When the key frees a door handle's lever, this spring has to push the lever's tip out for the fingers, and it should still press when the lever has been lifted through 60 degrees. It sits on the lever's 4 mm pivot pin, between two ears of a slider about 17 mm apart; from the pivot's axis, the slider's deck is 6.4 mm behind, and the lever's roof is 5.1 mm in front at the pivot and 7.4 mm in front at a point 15 mm further down, with both surfaces free to be pushed on. One is needed per door, 3,000 a year, in a handle that is open to hosed water.

The force is needed about a pin, so this is a torsion spring on the pivot itself, coiled from 1.2 mm stainless 301 wire because water gets in.

The coil's mean diameter is 6.4 mm. That leaves 0.6 mm round the pin, and the outside radius of 3.8 mm fits under the lever's roof at 5.1. The ears allow about 17 mm, and 10.4 turns at 1.4 mm pitch take 15.8, with 0.2 mm between turns so they don't rub.

The turns keep the stress down. The rate is 190,000 × 1.2⁴ / (64 × 6.4 × 10.4) = 92 Nmm per radian, so 60 degrees changes the bending stress by about 570 MPa. Half the turns would double that.

Both legs are 16 mm long and point down the lever. One tip rests on the slider's deck and the other under the roof, 22.5 degrees apart when shut. The free angle must exceed 82.5 degrees, so that the spring still presses with the lever right up.

The part in build123d (millimetres):

```python
"""Lever spring, drawn loaded, as it sits with the lever shut; it is wound with its legs further apart."""

from build123d import *

WIRE, COIL_R, COIL_PITCH, LEG, LEG_ANGLES = 1.2, 3.2, 1.4, 16, (13, 9.5)
WRAP = 10 * 360 + 180 - sum(LEG_ANGLES)
COIL_L = COIL_PITCH * WRAP / 360


def spring_path():
    """Leg, coils and leg of the lever's spring, about z."""
    with BuildLine(mode=Mode.PRIVATE) as path:
        start = LEG_ANGLES[1] - 90
        add(Edge.make_helix(COIL_PITCH, COIL_L, COIL_R).rotate(Axis.Z, start))
        for angle, z, way in ((start, 0, -1), (start + WRAP, COIL_L, 1)):
            Line([Vector(COIL_R, y, z).rotate(Axis.Z, angle) for y in (0, way * LEG)])
    return path.wire()


path = spring_path()
with BuildPart() as spring:
    with BuildSketch(Plane(path @ 0, z_dir=path % 0)):
        Circle(WIRE / 2)
    sweep(path=path, transition=Transition.TRANSFORMED)

result = spring.part
```
